The plug's body carries a four-pair cable and eight contacts into an RJ45 jack; 5,000,000 a year. Sizes are in mm from the jack's stop face and the body's top face.

Front: 11.68 wide, 6.60 high, 1.04 past the stop. Latch: 6.10 wide, shoulders 5.89 back and 2.77 up, then a 4.06 slot; it frees at 1.5 up, under 15 N, 2,500 times, without hooking cords.

Contacts: 0.35 plates, 1.02 pitch, centred 1.65 back; heads 3.4 x 0.9, shanks 2.1, barbs 2.44; heights alternately 4.4 and 3.3 from the left, seen from the cable. The crimp tool drives their edges from 7.20 to 6.02 down; jack springs run in 0.56 grooves.

Cable: 4.83 to 6.35, wires up to 1.02, order visible, held against 50 N; the tool's jacket punch rises 16 back. Indoors, V0, -10 to 60 C.

Visible wires and a latch that bends through 2,500 matings point to clear V0 polycarbonate, injection moulded in one piece.

Wires of 1.02 mm at 1.02 mm pitch can't lie in one row with walls between them. Grooves therefore lead them into two rows of 1.05 mm passages, centred 3.22 and 2.12 mm below the top. The driven contacts then pass each wire's centre by 0.5 mm.

The latch arches back to a notch in the rear edge, so no cord gets under its end. Its beam is a full wall on a flexure 1.6 mm long and about 0.4 mm thick, which takes much of the bend.

Over the punch, a floor bar hangs on a 0.5 mm hinge. Swung up, it wedges past the window's edge and grips the jacket. At 50 N the hinge carries 50 / (7.2 x 0.5) = 14 MPa.

Contact slots are 0.31 mm wide, for a tight fit. A relief crosses the 0.46 mm fins midway, where they would be hard to fill.

The model, in CadQuery:

```python
"""Housing. The cable enters at y = 0 and the rear's underside is z = 0.
The jack's stop face is at y = 20.55, with the front towards +y, and the body's top face is at z = 7.87."""

from math import radians, tan
import cadquery as cq

WIDTH, FRONT_H, BEAM_W, LEVER_W = 11.68, 6.6, 6.1, 3.25
SHOULDER_BACK, SHOULDER_UP = 5.89, 2.77  # from the stop face and from the top wall
WAYS, PITCH, GROOVE_W = 8, 1.02, 0.56
CRIMP_H = 6.02  # from the top wall to the contact edges, once crimped
LENGTH, HEIGHT, EDGE_R, DRAFT = 21.59, 7.87, 0.5, 0.5
STEP_Y, STOP_Y, LEDGE_Z = 8.1, 20.55, 6.6
BELLY_Z, SLOPE = HEIGHT - FRONT_H, tan(radians(DRAFT))
NOTCH_W, NOTCH_L, NOTCH_Z = 4.9, 2.4, 7.2
NOTCH_RAMP = (1.7, 7.45)  # the foot of its ramp; the floor slopes up to it, so that only its lip is thin
NOSE_Y, NOSE_Z, NOSE_R = 22.4, 9.2, 0.5
SHOULDER_Y, TIP_W, TAPER_Y = STOP_Y - SHOULDER_BACK, 2.8, 5.7  # behind TAPER_Y the tail narrows
SHOULDER_R = 0.25  # where the lever meets the shoulders, within the jack's slot of 4.06
TIP_Z, TIP_R, HEEL_Y = 7.9, 0.25, 0.9  # the tip has a flat sole just above the notch, where the mould's slides part
ROOT_Y, SLOT_R, FLEX_Y, FLEX_FRONT_T, FLEX_REAR_T = 21.3, 0.4, 19.7, 0.45, 0.3
LATCH_TOP = [(NOSE_Y, LEDGE_Z, 0), (NOSE_Y, NOSE_Z, 0), (20.0, NOSE_Z, 3), (16.7, 9.8, 1), (15.9, 10.15, 1),
             (SHOULDER_Y, HEIGHT + SHOULDER_UP, 0), (6.8, 13.4, 3), (-0.05, TIP_Z, TIP_R)]
BEAM_UNDER = [(13.1, 10.1, 1.2), (14.5, 9.4, 1.2), (16.5, 8.75, 1), (FLEX_Y - 0.1, 8.2, 0.3)]
FLEX_UNDER = [(FLEX_Y, NOSE_Z - FLEX_REAR_T, 0.25), (ROOT_Y, NOSE_Z - FLEX_FRONT_T, SLOT_R)]
LATCH_UNDER = [(HEEL_Y, TIP_Z, 0), (6.9, 12.7, 2.4), (11.5, 11.15, 1.2), *BEAM_UNDER, *FLEX_UNDER]
LATCH_FOOT = [(ROOT_Y, HEIGHT, SLOT_R), (STOP_Y - EDGE_R, HEIGHT, 0), (STOP_Y - EDGE_R, LEDGE_Z, 0)]
RIB_INSET = 0.2
RIB_UNDER = [(HEEL_Y, TIP_Z, 0), (1.8, 8.1, 1), (6.8, 11.9, 3.6), (11.5, 10.6, 3), *BEAM_UNDER, *FLEX_UNDER]
WINDOW_W, SILL_Y, SILL_Z, DECK_Y, DECK_Z, WINDOW_DRAFT = 8.2, 3.2, 2.0, 6.4, 2.3, 6
CLAMP_W, CLAMP_TOP = 7.2, [(3.5, 2.1), (4.9, 2.28), (DECK_Y, DECK_Z)]
HINGE_T, HINGE_L, HINGE_R, HEEL = 0.5, 1.1, 0.2, [(3.75, 0.05), (3.6, 0.2)]
MOUTH_W, FLOOR_Z, ROOF_Z, MOUTH_CHAMFER = 8.7, 1.25, 6.65, 0.35
GUIDE_Y, FUNNEL_Y, THROAT_Y, END_Y = 7.5, 10.5, 13.5, 20.7
PASSAGE_D, OVAL = 1.05, 0.02  # at the blind end, where they are tightest, for insulated wires of 0.89 to 1.02
LOW_Z, ROW_STEP = 4.65, 1.1
THROAT_Z = LOW_Z + ROW_STEP / 2  # floor and roof meet between the rows, which leaves no ledge for a wire's end
FLOOR = [(0, FLOOR_Z), (1.5, 1.4), (SILL_Y, SILL_Z), *CLAMP_TOP, (8.0, 2.4), (FUNNEL_Y, 4.45), (THROAT_Y, THROAT_Z)]
ROOF = [(FUNNEL_Y, 6.1), (GUIDE_Y, 6.39), (0.9, 6.45), (MOUTH_CHAMFER, ROOF_Z), (0, ROOF_Z)]  # a full wall under the notch
WAY_X = [(i - (WAYS - 1) / 2) * PITCH for i in range(WAYS)]
RECESS_W, RECESS_Y = 8.1, 15.7
RECESS = [(9.2, BELLY_Z), (9.3, 1.9), (10.2, 2.1), (11.4, 3.3), (RECESS_Y, 3.3), (RECESS_Y + 0.2, BELLY_Z)]
BLADE_T = 0.35
BLADE_Y = 18.9
HEAD_L = 3.4
HEAD_H = 0.9
SHANK_W = 2.1
BARB = 0.17
SQUEEZE = 0.04
BITE = 0.15
CRIMPED_Z = HEIGHT - CRIMP_H
SEAT_Z = CRIMPED_Z + HEAD_H
FLARE, FLARE_L, FIN_DRAFT, GROOVE_Y, GROOVE_Z = 0.08, 0.4, 1, 17.0, 2.15
GROOVE_FLOOR = [(GROOVE_Y, GROOVE_Z), (20.8, GROOVE_Z), (NOSE_Y, 3.0)]
RELIEF = [(BLADE_Y - GROOVE_Y, BELLY_Z), (0.5, 2.1), (0.45, 5.1)]
LOW, HIGH = (LOW_Z, WAY_X[1::2]), (LOW_Z + ROW_STEP, WAY_X[0::2])  # height and ways of each row


def rounded(corners):
    """A sketch from corners (x, y, radius)."""
    points = [c[:2] for c in corners]
    outline = cq.Sketch().polygon([*points, points[0]])
    for x, y, r in corners:
        if r:
            outline = outline.reset().vertices(cq.selectors.NearestToPointSelector((x, y, 0))).fillet(r)
    return outline.reset()


def side(width, y=0):
    """The plane along the plug, from which an extrusion by width is centred."""
    return cq.Workplane("YZ", origin=(-width / 2, y, 0))


def across(y):
    """The plane across the plug at y, facing the front, with its own x axis upwards."""
    return cq.Workplane("ZX", origin=(0, y, 0))


def body():
    outline = rounded([(0, 0, 0), (STEP_Y, 0, 0), (STEP_Y, BELLY_Z, EDGE_R), (LENGTH - (LEDGE_Z - BELLY_Z) * SLOPE, BELLY_Z, 0),
                       (LENGTH, LEDGE_Z, 0), (STOP_Y, LEDGE_Z, 0), (STOP_Y, HEIGHT, 0), (0, HEIGHT, 0)])

    def is_rounded(edge):
        c = edge.Center()
        stop = c.y > STOP_Y - 0.1 and LEDGE_Z - 0.1 < c.z < HEIGHT - 0.1
        cove = abs(c.x) < 0.1 and STEP_Y - 0.1 < c.y < STEP_Y + 1 and c.z > 0.1
        return not (stop or cove)

    # Every edge is rounded but those of the stop step
    return side(WIDTH).placeSketch(outline).extrude(WIDTH).edges().filter(is_rounded).fillet(EDGE_R)


def latch_layer(corners, inset):
    """A side outline across the latch: as wide as the beam up to the shoulders, then as the lever, and narrowing to the tip."""
    half = [(TIP_W / 2, 0, 0), (LEVER_W / 2, TAPER_Y, 0), (LEVER_W / 2, SHOULDER_Y, SHOULDER_R),
            (BEAM_W / 2, SHOULDER_Y, 0), (BEAM_W / 2, NOSE_Y, 0)]
    plan = rounded([(x - inset, y, r) for x, y, r in half] + [(inset - x, y, r) for x, y, r in half[::-1]])
    return (
        side(WIDTH).placeSketch(rounded(corners)).extrude(WIDTH)
        .intersect(cq.Workplane("XY").placeSketch(plan).extrude(2 * HEIGHT))
    )


def latch():
    return (
        latch_layer([*LATCH_TOP, *LATCH_UNDER, *LATCH_FOOT], 0)
        .union(latch_layer([*LATCH_TOP, *RIB_UNDER, *LATCH_FOOT], RIB_INSET))
        .faces(">Y").edges("not <Z").fillet(NOSE_R)
    )


def cable_room():
    """The cavity with its chamfered mouth, and the guide grooves that run on as blind wire passages."""
    mouth = across(0).center((FLOOR_Z + ROOF_Z) / 2, 0)
    room = (
        mouth.rect(ROOF_Z - FLOOR_Z, MOUTH_W).extrude(THROAT_Y, taper=DRAFT)
        .intersect(side(MOUTH_W).polyline([*FLOOR, *ROOF]).close().extrude(MOUTH_W))
    )
    chamfer = (
        across(0).center((FLOOR_Z + ROOF_Z) / 2, 0)
        .rect(ROOF_Z - FLOOR_Z + 2 * MOUTH_CHAMFER, MOUTH_W + 2 * MOUTH_CHAMFER)
        .extrude(2 * MOUTH_CHAMFER, taper=45)
    )
    room = room.union(chamfer)
    both_rows = (THROAT_Z, ROW_STEP)
    for row_z, ways in (LOW, HIGH):
        for x in ways:
            sections = []
            for y, z, rise in ((GUIDE_Y, *both_rows), (FUNNEL_Y, *both_rows), (THROAT_Y, row_z, OVAL), (END_Y, row_z, OVAL)):
                d = PASSAGE_D + 2 * (END_Y - y) * SLOPE
                sections.append(across(y).center(z, x).slot2D(rise + d, d).val())
            room = room.union(cq.Workplane(obj=cq.Solid.makeLoft(sections, True)))
    return room


def groove():
    """The room for one of the jack's springs, open to the belly and the front."""
    half = [(GROOVE_W / 2, 0), (GROOVE_W / 2, LENGTH - FLARE_L), (GROOVE_W / 2 + 2 * FLARE, LENGTH + FLARE_L)]
    return (
        cq.Workplane("XY", origin=(0, 0, BELLY_Z - FLARE))
        .polyline([*half, *[(-x, y) for x, y in half[::-1]]]).close()
        .extrude(FRONT_H / 2, taper=FIN_DRAFT)
        .intersect(side(PITCH).polyline([(GROOVE_Y, 0), *GROOVE_FLOOR, (NOSE_Y, 0)]).close().extrude(PITCH))
    )


spring_room = groove()
plug = body()

# Notch
notch = side(NOTCH_W).polyline([(0, NOTCH_Z), NOTCH_RAMP, (NOTCH_L, HEIGHT), (0, HEIGHT)]).close().extrude(NOTCH_W)
plug = plug.cut(notch).union(latch()).cut(cable_room())

# Window and jacket clamp
spread = 2 * DECK_Z * tan(radians(WINDOW_DRAFT))
window = (
    cq.Workplane("XY", origin=(0, (SILL_Y + DECK_Y) / 2, 0))
    .rect(WINDOW_W + spread, DECK_Y - SILL_Y + spread)
    .extrude(DECK_Z, taper=WINDOW_DRAFT)
)
under = DECK_Z - HINGE_T
clamp = rounded([*[(y, z, 0) for y, z in (*HEEL, *CLAMP_TOP)], (DECK_Y + HINGE_T, under - HINGE_L, 0),
                 (DECK_Y, under, HINGE_R), (DECK_Y - HINGE_L, under, HINGE_R)])
plug = plug.cut(window).union(side(CLAMP_W).placeSketch(clamp).extrude(CLAMP_W))

# Underside recess
plug = plug.cut(side(RECESS_W).polyline(RECESS).close().extrude(RECESS_W))

# Grooves, which leave the fins between them, and the fins' relief
for x in WAY_X:
    plug = plug.cut(spring_room.translate((x, 0, 0)))
relief = (
    side(2 * WAY_X[-1], BLADE_Y)
    .polyline([*RELIEF, *[(-y, z) for y, z in RELIEF[::-1]]]).close()
    .extrude(2 * WAY_X[-1])
)
plug = plug.cut(relief)

# Blade slots: tight on the blade's faces, as long as the head up to its seat, and as long as the shank on into the passage
for row_z, ways in (LOW, HIGH):
    for length, top in ((HEAD_L + 2 * (BARB - BITE), SEAT_Z), (SHANK_W + 2 * (BARB - BITE), row_z)):
        slots = (
            cq.Workplane("XY", origin=(0, 0, BELLY_Z))
            .pushPoints([(x, BLADE_Y) for x in ways])
            .rect(BLADE_T - SQUEEZE, length)
            .extrude(top - BELLY_Z)
        )
        plug = plug.cut(slots)

result = plug
```
